- Upper end of a vertical lift: it closes a column and carries the lifting screw's bearing and the motor.
- Datum: the column's axis; x right, y forward. The column is 40 x 40 mm profile with a central M8 thread and 6.1 mm square hollows, which take 6 mm spring pins, at (14.5, 14.5) and (-14.5, -14.5).
- Lifting screw at (0, -104), passing upward with an 8 mm end; its bearing block has M4 threads on a 30 mm square.
- Motor at (-61.3, -48.8), hanging below: 22 mm boss, M3 on a 31 mm square. A belt joins it to the screw and must be tensioned here.
- A belt cover fixes at (-76, -116) and (14, -40). A sheet guard fixes to the rear edge at y -128, x ±6.
- Two 12 mm buffers stick underneath at (±12, -52).
- Screw force 110 N, 300 N peak. Outdoors. 25 a year.

Everything here hangs on one flat face, so a single laser-cut plate does it. Its outline widens from the column to the left, to take in the motor.

The screw pulls 84 mm behind the column's edge: 300 × 84 = 25 N m. Counting only the 52 mm strip in line with the column, 6 mm of 6061-T6 sees 25,200 / 312 = 81 MPa. It may bend by up to 0.9 mm at that peak, which I accept because the peak only occurs when pushing or jamming.

One M8 screw holds the plate down, and two pins stop it turning on the column. For belt tension, the motor's boss hole is 24 mm and its screw holes are 5 mm, so the motor shifts by 1 mm each way, and washers cover the holes.

Cover threads are M4. The guard's M3 threads go 8 mm into the rear edge, at mid-thickness. These small holes are drilled and tapped afterwards.

The model, in FreeCAD:

```python
"""Tower top. The column's axis stands at x = 0, y = -72 here, and the plate's underside at z = 0."""

import math
import FreeCAD as App
import Part
from FreeCAD import Vector

Y = Vector(0, 1, 0)
Z = Vector(0, 0, 1)
BOTH = (-1, 1)


def sin(angle):
    return math.sin(math.radians(angle))


def cos(angle):
    return math.cos(math.radians(angle))


def grid(a, b):
    return [(i * a / 2, j * b / 2) for i in BOTH for j in BOTH]


PITCH = {3: 0.5, 4: 0.7, 5: 0.8, 6: 1, 8: 1.25, 10: 1.5, 12: 1.75}
CORE = {3: 2.5, 4: 3.3, 5: 4.2, 6: 5, 8: 6.8, 10: 8.5}
CLEAR = {3: 3.4, 4: 4.5, 5: 5.5, 6: 6.6, 8: 9, 10: 11}
BIG = 40
HALF = BIG / 2
VOID_AT = 14.5
PIN = 6
PLATE = 6
BLOCK = (61.4, 34, 28)
SHEET = 4
NEMA17_BOLTS = grid(31, 31)
NEMA17_PILOT = 22
WEB_Y = -HALF - BLOCK[2] - SHEET
COLUMN_Y = WEB_Y - HALF
SCREW_Y = -176
FIXED_BOLTS = grid(30, 30)
TOWER_BACK = -200
BELT_C = 82.5
BELT_ANGLE = 138
LIFT_MOTOR = (BELT_C * cos(BELT_ANGLE), SCREW_Y + BELT_C * sin(BELT_ANGLE))
BELT_SET = 2  # the lift motor shifts by this much in its holes, to tension the belt
TOWER_FRONT, TOWER_HALF, TOP_REACH = WEB_Y + 2, 26, (-88, -95)
COVER_BOLTS = [(-76, -188), (14, -112)]
GUARD_BOLTS, GUARD_THREAD = (-6, 6), 8


def holes(shape, d, starts, way, length):
    return shape.cut([Part.makeCylinder(d / 2, length, Vector(*p), way) for p in starts])


def tapped(shape, d, starts, way, depth):
    """Blind threads, with the tap drill three pitches deeper."""
    shape = holes(shape, d, starts, way, depth)
    return holes(shape, CORE[d], starts, way, depth + 3 * PITCH[d])


def slab(corners, height, radius):
    """A plate through the corners, with its upright edges rounded."""
    points = [Vector(x, y, 0) for x, y in corners]
    solid = Part.Face(Part.makePolygon(points + points[:1])).extrude(Z * height)
    return solid.makeFillet(radius, [e for e in solid.Edges if e.BoundBox.ZLength > height / 2])


def at_z(points, z):
    return [(x, y, z) for x, y in points]


def pin_pair():
    return [(k * VOID_AT, k * VOID_AT) for k in BOTH]


COLUMN_PINS = [(x, COLUMN_Y + y) for x, y in pin_pair()]


def on_screw(points):
    return [(x, SCREW_Y + y) for x, y in points]


LIFT_BOLTS = [(LIFT_MOTOR[0] + x, LIFT_MOTOR[1] + y) for x, y in NEMA17_BOLTS]


def top_outline():
    x, y = TOP_REACH
    return [(TOWER_HALF, TOWER_FRONT), (-TOWER_HALF, TOWER_FRONT), (x, y), (x, TOWER_BACK), (TOWER_HALF, TOWER_BACK)]


GUARD_HOLES = [(x, TOWER_BACK, PLATE / 2) for x in GUARD_BOLTS]


def make_tower_top():
    plate = slab(top_outline(), PLATE, 8)
    plate = tapped(plate, 3, GUARD_HOLES, Y, GUARD_THREAD)
    plate = holes(plate, CLEAR[8], [(0, COLUMN_Y, 0)], Z, PLATE)
    plate = holes(plate, PIN, at_z(COLUMN_PINS, 0), Z, PLATE)
    plate = holes(plate, 14, [(0, SCREW_Y, 0)], Z, PLATE)
    plate = holes(plate, CLEAR[4], at_z(on_screw(FIXED_BOLTS), 0), Z, PLATE)
    plate = holes(plate, NEMA17_PILOT + BELT_SET, at_z([LIFT_MOTOR], 0), Z, PLATE)
    plate = holes(plate, 3 + BELT_SET, at_z(LIFT_BOLTS, 0), Z, PLATE)
    plate = holes(plate, 4, at_z(COVER_BOLTS, 0), Z, PLATE)
    return plate


result = make_tower_top()
Part.show(result)
```
